A driverless pallet vehicle has a safety scanner at two opposite corners, and this part holds the scanner's bracket on the frame. The frame corner is made of two 40 mm square tubes that meet at right angles with their tops level. Measured from the outer faces of the tubes, the middle of the bracket's flat back lies 32.5 mm in from one and 34.4 mm in from the other, and it faces outward at 45 degrees. The bracket is 86 mm wide and has two M6 screws, 32 mm apart and 26 mm above the tubes, which are driven from outside where nobody can hold a nut behind. Scanner and bracket weigh about 1.5 kg, and a person may push with 200 N at the scanner's top, 200 mm above the tubes. Floors are scrubbed wet. 120 are needed a year.

The push tips the scanner about the tube tops with 200 N x 0.2 m = 40 N m, and the scanner must not lose its aim. A flat plate standing on edge would bend easily, so the part is folded. Its 62 mm front crosses the corner, and a wing at each end turns back by 45 degrees. Each wing then runs parallel to one of the tubes and stands on it, which gives the weld a foot 20 mm deep in the direction of the push.

It is laser cut from 3.04 mm stainless 304 and bent twice on the brake. That needs no tooling, and the steel needs no paint on wet floors. The height is 52 mm, so the two screw holes lie at half height. They are 8 mm wide, to take the pilots of M6 weld nuts on the back. The post is welded to both tubes.

The part in OpenSCAD (millimetres):

```openscad
// Scanner post. Across a corner of the frame; its wings stand on the two tubes.
//
// x points outward at 45 degrees from the front face of the bracket, whose back lies at x = -4.76; z is the height above the floor, with the tubes' tops at 112.

$fn = 96;

SKIRT_TOP = 112;
BRACKET_T = 3.04;
HOLDER_T = 4.76;
HOLDER_POST_H = 52;
HOLDER_SCREW = 16;

SIDES = [-1, 1];

half = 31;
wing = 18;
bend_r = 4; // inside the bends
screw_d = 8;

// The area behind the front face and the wings, which run on past their ends;
// its edges lie inset from the outer face, with bends of radius r.
module behind(inset, r) {
    run = 2 * (half + wing);
    offset(r = r)
        offset(delta = -inset - r)
            polygon([
                [-HOLDER_T - run, half + run],
                [-HOLDER_T, half],
                [-HOLDER_T, -half],
                [-HOLDER_T - run, -half - run]
            ]);
}

// Section of the bent sheet, its wings cut off square.
module folded() {
    intersection() {
        difference() {
            behind(0, bend_r + BRACKET_T);
            behind(BRACKET_T, bend_r);
        }
        translate([-HOLDER_T - half - 2 * wing, 0])
            rotate(-45)
                square(2 * (half + wing));
    }
}

// Cutter for a hole through the sheet, along x.
module piercing(d, depth = 8) {
    rotate([0, 90, 0])
        cylinder(d = d, h = 2 * depth, center = true);
}

difference() {
    translate([0, 0, SKIRT_TOP])
        linear_extrude(height = HOLDER_POST_H)
            folded();
    for (k = SIDES)
        translate([-HOLDER_T, k * HOLDER_SCREW, SKIRT_TOP + HOLDER_POST_H / 2])
            piercing(screw_d);
}
```
